- Hangs a turning boom from a hollow reducer, and leads a cable from the reducer's centre out to the boom.
- Datum: the reducer's output face, heights downward. The face has twelve M5 threads on a 72 mm circle, 7.5 mm deep, and a 49 mm recess 1 mm deep.
- A 44 mm sleeve in its centre stands 1 mm proud and spins fifty times faster than the boom.
- A 30 mm cable tube, with a 34 mm collar at its lower end, must be held on the axis.
- The boom plate's top face is at 90.5 mm: bore 88 mm, six M6 clearance holes on 114 mm, the first 28° from the cable's exit.
- Cable exit: a panel socket with M20 x 1.5 thread and 27 mm flange, at 53 mm.
- The hub goes in from above through a 150 mm bore.
- Worst load: 541 N m of tilt. Rain reaches the outside.
- Four a year.

This is a short, wide column loaded in bending, with two faces that must run true to each other. It is turned from 6061 billet, and the reducer's pilot and the tube's seat are cut in one chucking.

The body is 98 mm outside and 82 mm inside. Tilt gives 541 N m / 47,100 mm³ = 11 MPa in the full ring, and under 20 MPa through the socket's hole. The wide bore leaves room to bend the cable and reach the screws.

The 13 mm top takes twelve M5 screws from inside; tilt loads the worst with 4 x 541 / (12 x 0.072) = 2.5 kN. A 45.4 mm counterbore, 2 mm deep, keeps clear of the spinning sleeve. The lower flange is 130 mm across, so it passes the 150 mm bore, and 12 mm thick, which gives the M6 threads two diameters. A 30 mm spot face seats the socket's flange on the round wall.

The model, in CadQuery:

```python
"""Pan hub. Z points up, and the reducer's output face is at z = -25; the cable leaves toward +x."""

import cadquery as cq

THICK = 9.53
CLEAR = {3: 3.4, 4: 4.5, 5: 5.5, 6: 6.6, 8: 8.5}
PROFILE = 35
MOUNT_Z = 2 * PROFILE
OUTPUT_DROP = 25
OUTPUT_PCD = 72
OUTPUT_PILOT = 49
HOLLOW_D = 44
SPOT_FACE = (30, 2.5)
TUBE_D = 30
HUB_D, HUB_BORE, HUB_FLOOR, HUB_FLANGE, HUB_PCD, HUB_PILOT, HUB_SOCKET_Z = 98, 82, 13, (130, 12), 114, 88, -78
SKEW = 28
SPINE_TOP = -55
HUB_BOTTOM = SPINE_TOP + THICK - MOUNT_Z
POWER_GLAND_D = 20

HUB_ROOF, HUB_SEAT = -OUTPUT_DROP - HUB_FLOOR, HUB_D / 2 - SPOT_FACE[1]
PAN_HUB_SECTION = [
    (HUB_BORE / 2, HUB_BOTTOM - 4), (HUB_PILOT / 2 - 0.53, HUB_BOTTOM - 4), (HUB_PILOT / 2 - 0.03, HUB_BOTTOM - 3.5), (HUB_PILOT / 2 - 0.03, HUB_BOTTOM),
    (HUB_FLANGE[0] / 2, HUB_BOTTOM), (HUB_FLANGE[0] / 2, HUB_BOTTOM + HUB_FLANGE[1]), (HUB_D / 2 + 2, HUB_BOTTOM + HUB_FLANGE[1]), (HUB_D / 2, HUB_BOTTOM + HUB_FLANGE[1] + 2),
    (HUB_D / 2, -OUTPUT_DROP), (OUTPUT_PILOT / 2 - 0.03, -OUTPUT_DROP), (OUTPUT_PILOT / 2 - 0.03, 0.8 - OUTPUT_DROP), (HOLLOW_D / 2 + 0.7, 0.8 - OUTPUT_DROP),
    (HOLLOW_D / 2 + 0.7, -2 - OUTPUT_DROP), (TUBE_D / 2, -2 - OUTPUT_DROP), (TUBE_D / 2, HUB_ROOF), (HUB_BORE / 2, HUB_ROOF)]

output_holes = (
    cq.Workplane("XY", origin=(0, 0, -OUTPUT_DROP))
    .polarArray(OUTPUT_PCD / 2, 0, 360, 12)
    .circle(CLEAR[5] / 2)
    .extrude(-HUB_FLOOR)
)
flange_holes = (
    cq.Workplane("XY", origin=(0, 0, HUB_BOTTOM))
    .polarArray(HUB_PCD / 2, SKEW, 360, 6)
    .circle(6 / 2)
    .extrude(HUB_FLANGE[1])
)
socket = cq.Workplane("YZ", origin=(HUB_SEAT, 0, HUB_SOCKET_Z))
spot_face = socket.circle(SPOT_FACE[0] / 2).extrude(2 * SPOT_FACE[1])
gland_hole = socket.circle(POWER_GLAND_D / 2).extrude(-8)

result = (
    cq.Workplane("XZ")
    .polyline(PAN_HUB_SECTION)
    .close()
    .revolve(360, (0, 0, 0), (0, 1, 0))
    .cut(spot_face)
    .cut(output_holes)
    .cut(flange_holes)
    .cut(gland_hole)
)
```
